This part sits on the rear shaft of a small stepper and has two jobs: it holds the encoder's magnet, and it adds at least 7 g cm² of inertia, so that the motor keeps turning its worm drive while a load slows down. The shaft is 4 mm across and stands 7 mm out of the motor's rear face. The magnet is a disc of 6 × 2.5 mm; it must be centred on the shaft, with its outer face 10 mm from the motor. A sensor board stands at 12 mm, on two posts whose nearest edges are 9.5 mm from the axis. Speed reaches 2,100 rpm in either direction, with frequent stops. One goes into each table, 1,000 a year, in dry indoor air.

The posts limit the radius, so the inertia has to come from density. Brass C360 is heavy, turns easily and doesn't disturb the magnet's field. At 18 mm across it clears the posts by 0.5 mm, and 9.5 mm of length fills the space from 0.5 off the motor to the magnet's face. Taken as solid it weighs 20.5 g, so it has ½ × 20.5 × 0.9² = 8.3 g cm², and the small bores hardly change that.

It is turned from bar with a seat at each end: 4.04 mm wide and 6.5 deep for the shaft, and 6.04 wide and 2.5 deep for the magnet. The 0.04 mm is for adhesive, which holds both without a set screw to unbalance the wheel. A 3 mm hole joins the two seats.

CAD program (build123d, mm):

```python
"""Magnet holder. The motor's rear shaft enters at z = 0, which lies 0.5 off the motor's rear face, the magnet at the far end; both are bonded."""

from build123d import *

LEAD_IN = 0.3  # chamfer on the mouths of both seats and on the outer rims
SHAFT_D = 4
MAGNET_D, MAGNET_T, GLUE = 6, 2.5, 0.04
CUP_D, CUP_L, CUP_BORE_L, CUP_VENT_D = 18, 9.5, 6.5, 3  # the magnet's holder is a flywheel of 8 g cm2


def chamfered(corners):
    """An outline of (radius, z) from corners (diameter, z) or (diameter, z, chamfer)."""
    points = [Vector(c[0] / 2, c[1]) for c in corners]
    outline = []
    for k, (corner, p) in enumerate(zip(corners, points)):
        beside = (points[k - 1], points[(k + 1) % len(points)])
        outline += [p + (q - p).normalized() * corner[2] for q in beside] if len(corner) > 2 else [p]
    return [(p.X, p.Y) for p in outline]


def half_section(corners):
    """The sketch that a turned piece is revolved from."""
    with BuildSketch(Plane.XZ) as section:
        with BuildLine():
            Polyline(chamfered(corners), close=True)
        make_face()
    return section.sketch


shaft, pocket, floor = SHAFT_D + GLUE, MAGNET_D + GLUE, CUP_L - MAGNET_T
with BuildPart() as cup:
    revolve(half_section([(shaft, 0, LEAD_IN), (CUP_D, 0, LEAD_IN), (CUP_D, CUP_L, LEAD_IN), (pocket, CUP_L, LEAD_IN), (pocket, floor),
                          (CUP_VENT_D, floor), (CUP_VENT_D, CUP_BORE_L), (shaft, CUP_BORE_L)]), Axis.Z)

result = cup.part
```
